An arm is needed that turns a servo's output into the pull of a pushrod: 65 N at stall and 22 N steadily with the arm square to the rod, at 13.5 mm from the shaft's axis, rising to 130 N and 43 N at the ends of its swing, 60° each side of neutral. The shaft ends in a 25-tooth spline, 5.9 mm across and 3.6 mm long, and an M3 x 6 screw with a 5.3 mm head enters its end; the case's boss, 11 mm across, lies 4.4 mm below that end. The rod's swivel has a 2.96 mm stud with 2.65 mm between its shoulder and its nut's washer, of which another washer takes 0.5 mm, and the rod runs 2.9 mm above the arm. Owners fit and remove the arm by hand in dust, oil and vibration; supply 30,000 a year.

Glass-filled nylon is light and can be moulded with the fine spline in place. The socket matches the spline size for size, so it goes on by hand and the screw holds it. At 0.88 N m the grooves bear about 20 MPa.

The arm is 3 mm thick. Because the rod runs above the arm, it twists it: 65 N x 4.4 mm to mid-thickness is 286 N mm, or about 19 MPa in shear just inboard of the link hole. At 60° the rod also pulls along the arm, with 113 N at stall, and bends it flatwise: 113 N x 4.4 mm is 497 N mm, or about 49 MPa on the same section, 6.7 mm x 3 mm. That, more than the twist, is the load to watch, and it is reached only at stall. With the shear and 6 MPa of tension it comes to about 64 MPa, under the 110 MPa or so that damp glass-filled nylon bears. An arm 2 mm thick, the most that the swivel's 2.65 mm has room for, would come to about 123 MPa and be too weak at the ends of its swing.

The swivel's designer is therefore asked for 3.65 mm between shoulder and nut's washer, in place of 2.65 mm: 0.5 mm for the other washer, 3 mm for the arm and 0.15 mm of end play. Without that longer stud the swivel can't be fitted to this arm. The third millimetre is on the arm's underside, so the rod keeps its height; the arm still passes 2.6 mm above the case's boss, and the nut, 1 mm lower, swings outside it. The arm tapers from 10 mm wide at the hub to 5.2 mm at the tip.

A 0.9 mm floor rests on the shaft's end under the screw, and a ring with eight small gussets surrounds the head. The 3 mm link hole is reamed after moulding so that the swivel turns closely. A 1.8 mm hole lies further out, at 17 mm.

The model, in build123d:

```python
"""Horn."""

from functools import cache
from math import asin, cos, degrees, radians, sin, sqrt
from build123d import *

OUTPUT_Z = 25
OUTPUT_H = 16.4
SPLINE_D, SPLINE_ROOT_D, SPLINE_COUNT, SPLINE_ROOT_R = 5.9, 5.45, 25, 0.25  # 25T servo spline, a 90 deg V serration
SPLINE_APEX = SPLINE_ROOT_D / 2 - SPLINE_ROOT_R * (sqrt(2) - 1)
HORN_THREAD_D = 3
HORN_Z, HORN_HUB_D, ARM_UNDER, ARM_T, ARM_ROOT_D, ARM_TIP_D, ARM_HOLE_R = 37.7, 8.4, 1.9, 3, 10, 5.2, 17  # thick enough for the rod's pull along the arm
RING_D, RING_H, COUNTERBORE_D, HORN_FLOOR = 7.1, 0.6, 6.1, 0.9
GUSSET_COUNT, GUSSET_T, GUSSET_R, LINK_HOLE_D = 8, 0.5, 4.6, 1.8
LINK_R = 13.5
STUD_D = 3
STUD_LEAD_IN = 0.2
SOCKET_H = OUTPUT_Z + OUTPUT_H - HORN_Z
ON_FLOOR = (Align.CENTER, Align.CENTER, Align.MIN)


def level(z):
    return Plane.XY.offset(z)


def polar(radius, angle):
    return radius * cos(radians(angle)), radius * sin(radians(angle))


def top_edges(part):
    return part.edges().group_by(Axis.Z)[-1]


@cache
def spline_outline():
    """The serration, with a groove on +X."""
    with BuildSketch() as groove:
        Polygon((SPLINE_APEX, 0), (SPLINE_APEX + 0.35, -0.35), (SPLINE_APEX + 0.35, 0.35), align=None)
        fillet(groove.vertices().sort_by(Axis.X)[0], SPLINE_ROOT_R)
    with BuildSketch() as outline:
        Circle(SPLINE_D / 2)
        with PolarLocations(0, SPLINE_COUNT):
            add(groove.sketch, mode=Mode.SUBTRACT)
    return outline.sketch


@cache
def make_horn():
    """The arm lies along +X; z = 0 is the hub's underside, 3.7 mm below the shaft's end."""
    top = ARM_UNDER + ARM_T
    with BuildPart() as gusset:
        with BuildSketch(Plane.XZ):
            foot, ring = top - 0.3, RING_D / 2 - 0.1
            Polygon((ring, foot), (GUSSET_R, foot), (GUSSET_R, top + 0.05), (ring, top + RING_H - 0.15), align=None)
        extrude(amount=GUSSET_T / 2, both=True)
    with BuildPart() as horn:
        with BuildSketch(level(ARM_UNDER)):
            Circle(ARM_ROOT_D / 2)
            lean = degrees(asin((ARM_ROOT_D - ARM_TIP_D) / 2 / ARM_HOLE_R))
            root, tip = polar(ARM_ROOT_D / 2, 90 - lean), polar(ARM_TIP_D / 2, 90 - lean)
            Polygon((root[0], -root[1]), (ARM_HOLE_R + tip[0], -tip[1]), (ARM_HOLE_R + tip[0], tip[1]), root, align=None)
            with Locations((ARM_HOLE_R, 0)):
                Circle(ARM_TIP_D / 2)
        extrude(amount=ARM_T)
        chamfer(top_edges(horn), 0.15)
        Cone(HORN_HUB_D / 2 - 0.05, HORN_HUB_D / 2, ARM_UNDER, align=ON_FLOOR)
        with Locations((0, 0, top - 0.2)):
            Cone(ARM_ROOT_D / 2 - 0.7, ARM_ROOT_D / 2 - 0.4, 0.2, align=ON_FLOOR, mode=Mode.SUBTRACT)
            Cylinder(RING_D / 2, RING_H + 0.2, align=ON_FLOOR)
        fillet(top_edges(horn), 0.15)
        with PolarLocations(0, GUSSET_COUNT, start_angle=180 / GUSSET_COUNT):
            add(gusset.part)
        with Locations((0, 0, SOCKET_H + HORN_FLOOR)):
            Cylinder(COUNTERBORE_D / 2, top, align=ON_FLOOR, mode=Mode.SUBTRACT)
        extrude(spline_outline(), amount=SOCKET_H, mode=Mode.SUBTRACT)  # size for size on the spline: it goes on by hand, and its screw holds it
        Cone(SPLINE_D / 2 + 0.2, SPLINE_D / 2 - 0.3, 0.5, align=ON_FLOOR, mode=Mode.SUBTRACT)
        Hole(HORN_THREAD_D / 2 + 0.1)
        with Locations((LINK_R, 0, top)):
            CounterSinkHole(STUD_D / 2, STUD_D / 2 + STUD_LEAD_IN, counter_sink_angle=90)  # reamed for the connector
        with Locations((ARM_HOLE_R, 0)):
            Hole(LINK_HOLE_D / 2)
    return horn.part


result = make_horn()
```
